The cap joins propeller, shaft and magnet ring of a drone motor that spins at 21,500 rpm. Heights in mm above the motor's foot.

Magnet ring: steel, 33.4 outside, 30.8 bore, from 6 to 14.5. Inside it fourteen arc magnets, each 19° wide, are glued at even spacing from 6.3 to 13.3; the cap should help to place them. The stator within is 28 across, and its windings rise to 15.1 as far out as radius 11.6.

Shaft: its seat is 5.53 across, above a collar whose top is at 17.0. The propeller's hub, 13.7 across, sits on the cap at 20.3, and a nut clamps hub and cap down on the collar.

The rotor lifts 20 N with up to 0.3 N m. The windings need cooling air. It must run true and weigh little. 1,200 a year, flown in dry weather.

Running true at 21,500 rpm calls for a turned piece. The cap is turned from 7075-T6, with its windows and notches milled afterwards, and anodised.

Its 5.5 mm bore presses on the shaft by 0.03 mm. A spigot of 30.86 mm presses into the ring by 0.06 mm and centres it. The spigot ends at 13.3 mm, where the magnets stop against it. From there fourteen teeth, 2 mm long, run down between the magnets. The notches are 19.3° wide, so the teeth space the magnets, and once glued they also key the ring against the torque.

The top is a shallow cone, thicker toward the hub, where the propeller's load comes in. It clears the windings by about 1 mm. Five large windows and five slim ones leave V-shaped spokes and let air through. They stop at 15.2 mm, 0.7 above the ring, so the spigot keeps its whole wall. The propeller seat is 12 mm across.

The model, in CadQuery:

```python
"""Bell cap."""

import math
import cadquery as cq

BEARING_W = 4
BEARING_Z = (3.5, 10.3)
TUBE_TOP = BEARING_Z[1] + BEARING_W
STATOR_D = 28
STATOR_H = 7
STATOR_Z = 6.3
POLES = 14
MAGNET_ARC = 19
BELL_D, RING_Z, RING_H = 33.4, 6, 8.5
RING_WALL = 1.3
RING_BORE = BELL_D - 2 * RING_WALL
RING_TOP = RING_Z + RING_H
RIM_R, RIM_Z, CAP_INSIDE_R = 15.3, 17, 14.4
WINDOW_Z = 15.2  # the windows stop above the spigot, which keeps its whole wall
SPIGOT_Z, SPIGOT_PRESS, SPIGOT_LEAD = STATOR_Z + STATOR_H, 0.06, 0.2  # the magnets stop against the spigot
COMB_L, NOTCH_ARC = 2, MAGNET_ARC + 0.3  # the spigot runs on as a comb, whose teeth space the magnets
COMB_Z = SPIGOT_Z - COMB_L
SEAT_Z, SEAT_D, SPOT_D, CAP_BORE, CONE_Z, CAP_WEB = 20.3, 12, 9, 5.5, 19.3, 1.3
SPOKES = 5
WINDOW = [(6.9, -1.5, 1.2), (13, -7.5, 1.3), (15.6, 0, 12), (13, 7.5, 1.3), (6.9, 1.5, 1.2)]
SLIM_WINDOW = [(6.6, -1.7, 0.9), (12.6, -0.85, 0.8), (12.6, 0.85, 0.8), (6.6, 1.7, 0.9)]
ORING_GAP = 0.85
COLLAR_T = 1.85
COLLAR_Z = TUBE_TOP + ORING_GAP
BOSS_Z = COLLAR_Z + COLLAR_T


def outline(workplane, corners):
    """A closed wire through corners (x, y, radius), each rounded by a tangent arc."""
    points, ends = [cq.Vector(x, y) for x, y, _ in corners], []
    for k, (corner, (_, _, radius)) in enumerate(zip(points, corners)):
        back, on = (points[k - 1] - corner).normalized(), (points[(k + 1) % len(points)] - corner).normalized()
        run = radius * math.tan(math.acos(max(-1, min(1, -back.dot(on)))) / 2)
        start, end = corner + back * run, corner + on * run
        ends.append(((start.x, start.y), (end.x, end.y)))
    wire = workplane.moveTo(*ends[-1][1])
    for start, end in ends:
        wire = wire.lineTo(*start).tangentArcPoint(end, relative=False)
    return wire.close()


def turned(profile):
    """A round piece from its half section (radius, height), revolved about Z."""
    return cq.Workplane("XZ").polyline(profile).close().revolve(360, (0, 0, 0), (0, 1, 0))


def on_arm(heading, along):
    return along * math.cos(math.radians(heading)), along * math.sin(math.radians(heading))


def cap_window(corners):
    return outline(cq.Workplane("XY", origin=(0, 0, WINDOW_Z)), corners).extrude(SEAT_Z - WINDOW_Z)


SPIGOT_R = (RING_BORE + SPIGOT_PRESS) / 2
CAP_OUTSIDE = [(SEAT_D / 2, SEAT_Z), (SEAT_D / 2, CONE_Z), (RIM_R, RIM_Z), (BELL_D / 2, RIM_Z - 1.2), (BELL_D / 2, RING_TOP)]
CAP_SPIGOT = [(SPIGOT_R, RING_TOP), (SPIGOT_R, COMB_Z + SPIGOT_LEAD), (SPIGOT_R - SPIGOT_LEAD, COMB_Z)]
CAP_INSIDE = [(CAP_INSIDE_R, COMB_Z), (CAP_INSIDE_R, RIM_Z - CAP_WEB), (SPOT_D / 2, BOSS_Z)]

bore = [(CAP_BORE / 2 + 0.3, BOSS_Z), (CAP_BORE / 2, BOSS_Z + 0.3), (CAP_BORE / 2, SEAT_Z)]
part = turned(CAP_OUTSIDE + CAP_SPIGOT + CAP_INSIDE + bore)

notch = (
    cq.Workplane("XY")
    .polyline([
        on_arm(-NOTCH_ARC / 2, STATOR_D / 2),
        on_arm(-NOTCH_ARC / 2, BELL_D),
        on_arm(NOTCH_ARC / 2, BELL_D),
        on_arm(NOTCH_ARC / 2, STATOR_D / 2),
    ])
    .close()
    .extrude(SPIGOT_Z)
)
for k in range(POLES):
    part = part.cut(notch.rotate((0, 0, 0), (0, 0, 1), MAGNET_ARC / 2 + k * 360 / POLES))

window, slim_window = cap_window(WINDOW), cap_window(SLIM_WINDOW)
for k in range(SPOKES):
    part = part.cut(window.rotate((0, 0, 0), (0, 0, 1), k * 360 / SPOKES))
    part = part.cut(slim_window.rotate((0, 0, 0), (0, 0, 1), (k + 0.5) * 360 / SPOKES))

result = part
```
